Design the eye that ends a hydraulic cylinder on a grab. One design serves both ends.
- Pin: 30 mm, in two pressed bronze bushes of 36 mm outside diameter and 23 mm length.
- The fork that holds the pin leaves 52 mm between its faces; the eye needs 1 mm of float on each side.
- At one end it joins a 30 mm piston rod, at the other a flat steel cap of 70 mm. Both joints are permanent, and both seats lie 25 mm from the pin's axis. Rod and cap each carry a centring stub, 7.9 mm across and 3 mm long.
- Load along the cylinder: 47.5 kN push, 33.4 kN pull, at every cycle.
- The bushes are greased by gun through an M8 x 1 nipple, from a right angle to the cylinder.
- Two for each of five cylinders, so 1,000 a year.

The eye must be welded to a rod and to a cap, so S355 suits it. It is a ring with one flat, and I turn it from hollow bar, 64 mm outside and 50 mm wide. The width gives the float in the fork.

The bore is 36 mm for the bushes and is finished after welding, since the heat distorts it. The wall is 14 mm: in pull, 33.4 kN over two sections of 14 x 50 mm would be 24 MPa, but the nipple's 8 mm hole and its spot face leave only 580 mm² of one. Half the pull, 16.7 kN, makes 29 MPa there, which is still low for S355. In push the bushes see 47.5 kN / (30 x 46) = 34 MPa.

The flat, 25 mm from the axis, is 40 mm wide, so the 30 mm rod stands on it with 5 mm to spare on each side. It leaves 7 mm over the bore. An 8 mm hole, 3.5 mm deep, takes the stub, which centres either neighbour before it is welded.

The nipple's hole has a small spot face on the round and comes out midway along the bore, in the 4 mm gap between the two bushes.

CAD program (CadQuery, mm):

```python
"""Cylinder eye."""

import cadquery as cq

LEAD_IN = 1
BREAK = 0.5
EYE_D = 64
EYE_W = 50
EYE_BORE = 36
EYE_FLAT = 25
EYE_PILOT_D = 8
EYE_PILOT_L = 3
NIPPLE_D = 8
NIPPLE_SEAT = 1

seat = EYE_D / 2 - NIPPLE_SEAT

eye = (
    cq.Workplane("XY", origin=(0, 0, -EYE_W / 2))
    .circle(EYE_D / 2)
    .circle(EYE_BORE / 2)
    .extrude(EYE_W)
    .edges("%CIRCLE")
    .chamfer(LEAD_IN)
)

# Flat with its pilot recess
flat = cq.Workplane("YZ", origin=(EYE_FLAT, 0, 0))
eye = eye.cut(flat.rect(2 * EYE_D, 2 * EYE_W).extrude(EYE_D))
eye = eye.cut(flat.circle(EYE_PILOT_D / 2).extrude(-(EYE_PILOT_L + BREAK)))

# Grease nipple seat, drilled through to the bore
nipple = cq.Workplane("XZ", origin=(0, seat, 0))
eye = eye.cut(nipple.circle(NIPPLE_D).extrude(-2 * NIPPLE_SEAT))
eye = eye.cut(nipple.circle(NIPPLE_D / 2).extrude(seat))

result = eye
```
